A keychain clasp needs a part that closes its hook and opens under a thumb. Datum: pivot axis, mid-thickness; x toward the keys, y toward the thumb.

- Pin 2.0 mm; slot between side plates 3.1 mm.
- Shut: rests from inside on the hook's 2.2 mm thick tip, on a face through (−9.3, −5.6), 22° to x.
- Opens 30° inward, to a stop face at x = 2.4, y = 2.45 to 2.95.
- Way out for the thumb's end: x = −4.4 to 2.4 on the +y side.
- Spring round the pivot: 4.8 mm outside, bore shrinking to 3.7 mm, 2.1 mm high, 0.5 mm wire. A 2.8 mm tangent leg drives this part with 9 to 16 N mm; a 6.5 mm leg stays with the hook and crosses one face, to end at (−6.2, 2.85).
- Thumb effort 0.8 to 3 N; 40 N if the opening is jammed.
- Pocket wear; 200,000 a year.

Finger, hub and thumb lever are one zinc die casting, plated and lacquered, 2.8 mm thick for 0.15 mm of play a side. The thumb presses 7.4 mm from the pivot, so the spring's 9 to 16 N mm is felt as 1.2 to 2.2 N.

The spring hides in a pocket 5.1 mm across, open to one face so that the die can form it. A 3.4 mm sleeve stands inside the coil, clear of its 3.7 mm bore, and runs on the pin with a 2.15 mm hole. A channel takes the short leg, and a relief in the face lets the long one sweep.

If the finger is jammed, 40 N gives 40 × 7.4 / 12 = 25 N at its tip. The root is 1.8 mm deep, which puts it near 150 MPa before the corner's concentration; that needs a test. Toward the tip the finger thins to the hook's 2.2 mm. A shoulder of 3.8 mm radius on the hub meets the stop.

The part in CadQuery (millimetres):

```python
"""Gate, drawn with its finger along -x. In the brief's datum the shut gate stands turned by TAPER about the pivot, from x toward y."""

from math import acos, atan2, cos, degrees, hypot, radians, sin
import cadquery as cq

DRAFT = 2  # die-cast walls
CORE_DRAFT = 1  # slides and pins
HOOK_X, HOOK_R = -11.5, 6  # centre and outer radius of the crown
TAPER = 13  # each flank to the axis
FLANK = HOOK_R + HOOK_X * sin(radians(TAPER))  # pivot to each flank
HOOK_T = 2.2
SCARF_X = -10.3
SCARF = 35
SLOT_W = 3.1
GROOVE_Y = 3.1
STOP_X = 2.4
GATE_T, GATE_EDGE = SLOT_W - 0.3, 0.4
GATE_OPEN = 30
FINGER_L, FINGER_W, FINGER_Y, HEEL_Y = 11.9, 1.3, -3.6, -4.1
FINGER_ROOT = -3.5, -2.1
LEVER_L, LEVER_W = 8.9, 3
FINGER_ROOT_R, CORNER_R = 0.8, 0.5
FINGER_THINS_X = -4.5  # from here the finger thins to the hook's thickness
HUB_R, STOP_R = 3.25, 3.8  # the hub, and the shoulder on it that meets the slot's end
PIVOT_HOLE_D, SLEEVE_D = 2.15, 3.4  # the sleeve runs on the rivet over the gate's whole width, and is the coil's arbor
SLEEVE_DRAFT = 0.5  # the sleeve shrinks away from its core, and keeps its wall to the rim
POCKET_D, POCKET_FLOOR, CHANNEL_W = 5.1, 0.7, 1.5
RELIEF_DEPTH, RELIEF_SPARE = 0.8, 6  # depth, and degrees to spare at each end, where the spring's long leg sweeps over the hub
WIRE_D = 0.5
COIL_D = 4.3
SHORT_LEG, LONG_LEG = 2.8, 6.5
LEG_AT = degrees(acos((GROOVE_Y - WIRE_D / 2) / hypot(COIL_D / 2, LONG_LEG)) + atan2(COIL_D / 2, LONG_LEG))


def polar(r, angle, z=0):
    return cq.Vector(r * cos(radians(angle)), r * sin(radians(angle)), z)


def nearest(face, corner):
    return min(face.Vertices(), key=lambda v: (v.Center() - cq.Vector(*corner)).Length)


def drafted(face):
    """Half the gate's thickness of this plan, with die-cast walls."""
    return cq.Workplane(obj=cq.Solid.extrudeLinear(face, cq.Vector(0, 0, GATE_T / 2), DRAFT))


def spring_pocket():
    """The gate's room for the coil round its sleeve, with a channel whose wall the short leg presses."""
    floor = POCKET_FLOOR - GATE_T / 2
    channel = (
        cq.Workplane(origin=((COIL_D + WIRE_D - CHANNEL_W) / 2, -SHORT_LEG / 2, floor))
        .placeSketch(cq.Sketch().rect(CHANNEL_W, SHORT_LEG + WIRE_D).vertices().fillet(WIRE_D))
        .extrude(GATE_T, taper=-CORE_DRAFT)
    )
    sleeve = cq.Workplane(origin=(0, 0, floor)).circle(SLEEVE_D / 2).extrude(GATE_T, taper=SLEEVE_DRAFT)
    return (
        cq.Workplane(origin=(0, 0, floor))
        .circle(POCKET_D / 2)
        .extrude(GATE_T, taper=-CORE_DRAFT)
        .union(channel)
        .cut(sleeve)
    )


heel, tip = (HUB_R, HEEL_Y), ((-FINGER_L, FINGER_Y + FINGER_W), (-FINGER_L, FINGER_Y))
foot, shoulder = (polar(r, GATE_OPEN - TAPER + degrees(acos(STOP_X / r))) for r in (HUB_R, STOP_R))
seat = cq.Vector(SCARF_X, -FLANK, 0)

# lever, finger and hub, with a notch that the stop fills
plan = cq.Face.makeFromWires(
    cq.Workplane()
    .moveTo(0, LEVER_L - LEVER_W / 2)
    .threePointArc((-LEVER_W / 2, LEVER_L), (-LEVER_W, LEVER_L - LEVER_W / 2))
    .lineTo(-LEVER_W, LEVER_L / 2)
    .tangentArcPoint(FINGER_ROOT, relative=False)
    .lineTo(*tip[0])
    .lineTo(*tip[1])
    .lineTo(*heel)
    .lineTo(HUB_R, 0)
    .threePointArc(polar(HUB_R, 45), (0, HUB_R))
    .lineTo(-1, LEVER_L / 2)
    .lineTo(0, 5)
    .close()
    .val()
)
plan = plan.fillet2D(FINGER_ROOT_R, [nearest(plan, FINGER_ROOT)])
plan = plan.fillet2D(CORNER_R, [nearest(plan, p) for p in (heel, *tip)])

# stop, rooted in the hub and the lever
stop = cq.Face.makeFromWires(
    cq.Workplane()
    .polyline([shoulder + (foot - shoulder) * 3, shoulder, (0, STOP_R), (0, 6), (-2, 6), (-2, 0)])
    .close()
    .val()
)
stop = stop.fillet2D(CORNER_R, [nearest(stop, (0, STOP_R))])

thinning = (
    cq.Workplane("XZ")
    .polyline([(FINGER_THINS_X, GATE_T / 2), (-FINGER_L, GATE_T / 2), (-FINGER_L, HOOK_T / 2)])
    .close()
    .extrude(HOOK_R)
)
gate = drafted(plan).union(drafted(stop)).cut(thinning)

# the edges round all that faces up, without the crease where the finger starts to thin
top_rim = [
    e
    for e in gate.edges().vals()
    if e.Center().z > GATE_T / 2 - GATE_EDGE and abs(e.Center().x - FINGER_THINS_X) > 0.01
]
gate = gate.newObject(top_rim).fillet(GATE_EDGE)
gate = gate.mirror("XY", union=True)

# slanted tip, which lies on the hook's seat
gate = gate.cut(
    cq.Workplane()
    .polyline([seat + polar(3, 180 - SCARF), seat + cq.Vector(-3, -2, 0), seat + polar(-2, 180 - SCARF)])
    .close()
    .extrude(GATE_T, both=True)
)

# spring pocket, with a channel for the short leg and a relief for the long one
gate = gate.cut(spring_pocket())
shut, opened = LEG_AT - TAPER, LEG_AT - TAPER + GATE_OPEN
outer, inner = polar(POCKET_D / 2 - 0.1, shut), polar(COIL_D / 2 - WIRE_D, opened)
relief_floor = (0, 0, GATE_T / 2 - RELIEF_DEPTH)
relief = (
    cq.Workplane(origin=relief_floor)
    .polyline(
        [
            outer,
            outer + polar(LONG_LEG, shut + 90 - RELIEF_SPARE),
            inner + polar(LONG_LEG, opened + 90 + RELIEF_SPARE),
            inner,
        ]
    )
    .close()
    .extrude(GATE_T)
    .cut(cq.Workplane(origin=relief_floor).circle(COIL_D / 2).extrude(GATE_T))
)
gate = gate.cut(relief)
gate = gate.cut(cq.Workplane().circle(PIVOT_HOLE_D / 2).extrude(GATE_T, both=True))

result = gate
```
